Two position switches must slide along an air cylinder and keep their angle to it. Design the rail that carries them. Their brackets have a round seat of 7.3 mm and go on from the rail's ends. Two M4 screws clamp each bracket to the rail.

Datum is the front fixing, rearward positive. Fixings are M4 threads at 0 and 146.5 mm, each topped by a spacer 6.5 mm across and 3.5 mm long. The spacer tops are 31.2 mm from the cylinder's axis, and the tube's radius is 29 mm. M4 x 14 cap screws are to be used, and at least 4 mm of thread must engage. The two fixings may be up to 2 degrees out of line round the cylinder.

An air fitting with a 17 mm hexagon turns about an axis at +153 mm, 13 mm to the side of the rail's centre line. The load is only two switches of about 20 g and the odd tug on a lead. Weld spatter. 4,000 a year.

A round bar suits the brackets' seats and needs little work: 7 mm free-cutting steel, sawn, ground and zinc plated against rust. Its shape doesn't hold the switches' angle; the brackets' clamp screws do, by friction, which is enough for so light a load.

Both ends are flatted to 5.6 mm, top and bottom, so they sit squarely on the spacers and under the screw heads. The screw then has 14 - 5.6 - 3.5 = 4.9 mm in the thread. The round part stays 1.5 mm clear of the tube.

The holes are 4.5 mm. If the fixings are 2 degrees out, the rail lies about 1 mm askew over its length, and the clearance lets the screws still enter.

It runs only 3.5 mm past each hole's centre. With the 0.8 mm chamfer, the rear end is about 10.2 mm from the fitting's axis, and the hexagon's corners sweep 9.8 mm.

The model, in build123d:

```python
"""Switch rail, with its centre line on X and rearward positive. The front fixing, the brief's datum, is at x = 16.5."""

from build123d import *

RAIL_D = 7
RAIL_FRONT = 16.5
RAIL_REAR = 163
RAIL_OVERHANG, RAIL_CHAMFER, RAIL_FLATS, RAIL_FLAT_IN, RAIL_HOLE = 3.5, 0.8, 5.6, 4, 4.5
UP = (Align.CENTER, Align.CENTER, Align.MIN)


def spoke(x, angle, r=0):
    """A place round the X axis, with its Z pointing away from that axis."""
    return Pos(x, 0, 0) * Rot(angle, 0, 0) * Pos(0, 0, r)


with BuildPart() as rail:
    with BuildSketch(Plane.YZ.offset(RAIL_FRONT - RAIL_OVERHANG)):
        Circle(RAIL_D / 2)
    extrude(amount=RAIL_REAR - RAIL_FRONT + 2 * RAIL_OVERHANG)
    chamfer(rail.edges().filter_by(GeomType.CIRCLE), RAIL_CHAMFER)
    with Locations(*[spoke(x, a, RAIL_FLATS / 2) for x in (RAIL_FRONT, RAIL_REAR) for a in (0, 180)]):
        Box(2 * RAIL_FLAT_IN, RAIL_D, 1, align=UP, mode=Mode.SUBTRACT)
    with Locations((RAIL_FRONT, 0, 0), (RAIL_REAR, 0, 0)):
        Cylinder(RAIL_HOLE / 2, RAIL_D, mode=Mode.SUBTRACT)

result = rail.part
```
